Inside a ceramic bore of 38 mm a stack of discs must be centred, and a control wire held in line. Heights are from the stack's underside.

- Base disc: 35 mm across, 1.8 mm thick. A wafer on it has its top at 2.3 mm.
- Soft edge coating: top at 2.8 mm, from 30.8 to 35 mm across.
- Washers: 29 mm across, from 2.3 to 3.4 mm.
- Pole: 29 mm across, lowered blind onto the washers. It has a radial slot for the wire, ending at its edge in a round keyway 4 mm wide, centred 14.5 mm from the axis and cut up to 9 mm.
- Wire: 0.6 mm, radial, at 7.2 mm. Its sleeve ends 12.4 mm from the axis.

The pole must not seat unless its slot faces the wire. Base disc and pole differ by 1300 V, at −50 to 125 °C. 20,000 a year.

One insulating part can do the centring, the keying and the wire holding. Silicone keeps its softness over the temperature range and does no harm to the wafer. It is compression moulded.

A skirt with a 35.1 mm bore slips over the base disc without stretching. Its outside is 37.2 mm, 0.4 mm clear of the ceramic all round. The upper bore of 29.2 mm centres washers and pole. It reaches up to 4.8 mm, so the pole enters it by 1.4 mm, past a 0.5 mm lead-in. A lip 0.6 mm thick goes down to the wafer inside the coating, and a roof covers the coating.

On one side a fork 3.8 mm wide rises to 8.8 mm and fits the keyway with 0.1 mm a side. Its 1 mm gap takes the wire from above. If the pole is turned wrongly it lands on the fork, 5.4 mm too high, and the error is plain to see.

The model, in FreeCAD:

```python
"""Locator ring. A skirt that slips over the backing disc, a roof over the edge coat, and a bore that centres washers and pole.
Its fork holds the wire in line, and keeps the pole up until the pole's slot is turned to the wire."""

import math
import FreeCAD as App
import Part
from FreeCAD import Vector

EDGE = 0.3
BORE_D = 38
ANODE_H = 6  # the stack's underside, z = 0 here; FORK_LOW, FORK_TOP and GATE_Z are counted from 6 mm below it
BACKING_D = 35
BACKING_T = 1.8
WAFER_T = 0.5
COAT_H = 1.0
CONTACT_D = 29
LEAD_IN = 0.5
KEYWAY_D = 4
PLAY = 0.2  # on the diameter, of washers, pole and key
LOCATOR_D, LOCATOR_LIP, LOCATOR_ROOF = 37.2, 0.6, 2  # moulded at its working sizes
FORK_LOW, FORK_TOP, FORK_GAP = 10.2, 14.8, 1
GATE_Z = 13.2

outer, skirt, bore = LOCATOR_D / 2, (BACKING_D + PLAY / 2) / 2, (CONTACT_D + PLAY) / 2
lip, roof, key = bore + LOCATOR_LIP, BACKING_T + COAT_H, KEYWAY_D - PLAY

# ring, with the lead-in chamfers drawn into its section
top = roof + LOCATOR_ROOF
section = [(skirt, 0), (outer, 0), (outer, top - LEAD_IN), (outer - LEAD_IN, top),
           (bore + LEAD_IN, top), (bore, top - LEAD_IN), (bore, BACKING_T + WAFER_T),
           (lip, BACKING_T + WAFER_T), (lip, roof), (skirt, roof), (skirt, 0)]
profile = Part.Face(Part.makePolygon([Vector(x, 0, z) for x, z in section]))
ring = profile.revolve(Vector(0, 0, 0), Vector(0, 0, 1), 360)

# fork, round at its inner end and flush with the lead-in at its outer end
z = FORK_LOW - ANODE_H
fork_top = FORK_TOP - ANODE_H
r = key / 2
x_in = -CONTACT_D / 2
r_out = outer - LEAD_IN
x_out = -math.sqrt(r_out**2 - r**2)
a, b = Vector(x_out, -r, z), Vector(x_in, -r, z)
c, d = Vector(x_in, r, z), Vector(x_out, r, z)
outline = Part.Wire([
    Part.LineSegment(a, b).toShape(),
    Part.Arc(b, Vector(x_in + r, 0, z), c).toShape(),
    Part.LineSegment(c, d).toShape(),
    Part.Arc(d, Vector(-r_out, 0, z), a).toShape(),
])
fork = Part.Face(outline).extrude(Vector(0, 0, FORK_TOP - FORK_LOW))
fork = fork.makeChamfer(EDGE, [e for e in fork.Edges if e.CenterOfMass.z > fork_top - 0.001])

# gap for the wire, open at the top
w = FORK_GAP / 2
gap_low = GATE_Z - ANODE_H - PLAY
gap_top = fork_top + FORK_GAP
a, b = Vector(0, -w, gap_low), Vector(0, w, gap_low)
c, d = Vector(0, w, gap_top), Vector(0, -w, gap_top)
outline = Part.Wire([
    Part.Arc(a, Vector(0, 0, gap_low - w), b).toShape(),
    Part.LineSegment(b, c).toShape(),
    Part.LineSegment(c, d).toShape(),
    Part.LineSegment(d, a).toShape(),
])
gap = Part.Face(outline).extrude(Vector(-BORE_D, 0, 0))

result = ring.fuse(fork).removeSplitter().cut(gap)
Part.show(result)
```
